- A cable chain behind a printer's beam needs something to lie on, above a passing tray of eggs.
- Datum: x from the machine's middle, y back from the beam's middle, z up from the tray table.
- Chain: 25 mm wide, middle at y = 47.5, underside at z = 82.5. With the carriage at the right it lies from x = 180 to -196. As the carriage goes left, this run grows past the left post, as far as x = -354, with its front side at y = 35; its bend then reaches x = -382. Its fixed end has two M3 screws at x = 179.8, y = 42 and 53.
- Tray: up to z = 75.
- Carriage: passes at z = 90 and above, within x = ±210.
- Posts: x = ±238.5 to ±257.5, rear faces at y = 30.75, each with an M3 screw from behind at x = ±249, z = 92.5.
- Load: chain and lead, about 3 N, rubbing slowly.
- Damp, wiped daily. 300 a year.

Only 7.5 mm lies between tray and chain, and the span between the post screws is 498 mm. The shelf has to be thin yet not sag.

Flat 1.5 mm stainless sheet, 63 mm deep, would sag about 3 mm under some 6.5 N of chain and own weight. Folding up a lip along the front edge, 7.5 mm high overall, makes the section about nine times stiffer and brings this to roughly 0.3 mm. The lip's top at z = 88.5 still passes under the carriage, and the underside stays at z = 81, 6 mm over the tallest tray.

The full depth is kept only from x = -205 to 186. Toward the ends the sheet narrows and runs behind the posts, where an ear folds up at each side and takes the post's screw. The chain passes behind the left ear, so that screw needs a button head: 1.65 mm high, it ends at y = 33.9, 1.1 mm short of the chain. Beyond the shelf's end at x = -256.5, the last 98 mm of the run carry themselves, since the links don't bend backward. Two clinch nuts take the screws of the chain's fixed end, so nobody has to hold a nut under the shelf.

CAD program (CadQuery, mm):

```python
"""Chain shelf. An angle with its lip under the beam, on which the chain's lower run lies; its ears reach round the posts to their lower rear screws.
Here z = 0 is the shelf's underside, 81 over the tray table."""

import math
import cadquery as cq

SHEET, THICK = 1.5, 2  # stainless sheet; each is bent on an inside radius of its own thickness
BEND = 2 * SHEET  # outside radius of a bend in SHEET
NEST_PLAY = 0.25
CLEAR = {3: 3.4, 4: 4.5, 5: 5.5}  # clearance holes
CLINCH_HOLE = 4.2  # M3
WIDTH = 515
DECK = 78
HALF = WIDTH / 2
TABLE_TOP = 87
BRIDGE_Y = 305
BEAM_HALF = 28.5
POST_HALF = BEAM_HALF + NEST_PLAY + THICK
POST_SCREWS = [(28, 122), (8.5, 101.5)]  # (from the outer face, over the deck)
HEADROOM = 81  # under the chain's shelf; a full tray stands 75 at most
SHELF_Z, SHELF_LIP, SHELF_HALF = TABLE_TOP + HEADROOM, 7.5, 236
SHELF_DEPTH, SHELF_XS, SHELF_WAIST, SHELF_ARM = 63, (-205, 186), 23, (12, 50)  # behind the lip: under the chain, beside it, and round the posts
HEAD_X = 133.5
CHAIN_PITCH = 22
CHAIN_Y, CHAIN_SCREW_YS, CHAIN_SCREW_OUT = 352.5, (-5.5, 5.5), 24  # the screws lie so far from the end's pin
CHAIN_LYING, CHAIN_BOW = 17, [142, 92, 42, 10]
CHAIN_SAG = [5, 2.5, 2, 2, 2, 2, 1.5, 1.5, 1, 1, 0.5, 0, 0]
CHAIN_HEADINGS = [180] * CHAIN_LYING + CHAIN_BOW + CHAIN_SAG
CHAIN_START = HEAD_X - CHAIN_SCREW_OUT - CHAIN_PITCH * sum(math.cos(math.radians(heading)) for heading in CHAIN_HEADINGS)
CHAIN_FOOT_X = CHAIN_START - CHAIN_PITCH + CHAIN_SCREW_OUT


def flange(xs, y, top):
    """A bend up from the shelf and the wall above it, whose front is at y."""
    outer, inner = BEND * math.sqrt(0.5), SHEET * math.sqrt(0.5)
    return (
        cq.Workplane("YZ", origin=(min(xs), 0, 0))
        .moveTo(y + BEND, 0)
        .threePointArc((y + BEND - outer, BEND - outer), (y, BEND))
        .lineTo(y, top)
        .lineTo(y + SHEET, top)
        .lineTo(y + SHEET, BEND)
        .threePointArc((y + BEND - inner, BEND - inner), (y + BEND, SHEET))
        .close()
        .extrude(max(xs) - min(xs))
    )


end, ear, fold, arm = HALF - 1, SHELF_HALF + BEND, POST_HALF + BEND, SHELF_HALF - SHELF_ARM[0]
screw_x, screw_z = HALF - POST_SCREWS[1][0], DECK + POST_SCREWS[1][1] - SHELF_Z

# the flat, with its arms round the posts
half = [(SHELF_HALF, BEND), (SHELF_HALF, fold + SHEET), (ear, fold + SHEET), (ear, fold), (end, fold),
        (end, SHELF_ARM[1]), (arm, SHELF_ARM[1]), (arm, SHELF_WAIST)]
shelf = (
    cq.Workplane("XY")
    .polyline(half + [(-x, y) for x, y in reversed(half)])
    .close()
    .extrude(SHEET)
)
shelf = shelf.edges("|Z").filter(lambda e: abs(e.Center().y - fold - SHEET) < 0.1).fillet(1)
shelf = shelf.edges("|Z").filter(lambda e: round(e.Center().y) in (SHELF_WAIST, SHELF_ARM[1])).fillet(3)

# the part under the chain
bed = (
    cq.Workplane("XY", origin=(SHELF_XS[0], BEND, 0))
    .box(SHELF_XS[1] - SHELF_XS[0], SHELF_DEPTH - BEND, SHEET, centered=False)
    .edges("|Z and >Y")
    .fillet(3)
)
shelf = shelf.union(bed)

# lip and ears
shelf = shelf.union(flange((-SHELF_HALF, SHELF_HALF), 0, SHELF_LIP))
for s in (-1, 1):
    shelf = shelf.union(flange((s * ear, s * end), POST_HALF, screw_z + 6).edges("|Y and >Z").fillet(3))

# screw holes
post_holes = (
    cq.Workplane("XZ", origin=(0, POST_HALF, 0))
    .pushPoints([(-screw_x, screw_z), (screw_x, screw_z)])
    .circle(CLEAR[3] / 2)
    .extrude(-SHEET)
)
chain_holes = (
    cq.Workplane("XY")
    .pushPoints([(CHAIN_FOOT_X, CHAIN_Y - BRIDGE_Y + y) for y in CHAIN_SCREW_YS])
    .circle(CLINCH_HOLE / 2)
    .extrude(SHEET)
)
result = shelf.cut(post_holes).cut(chain_holes)
```
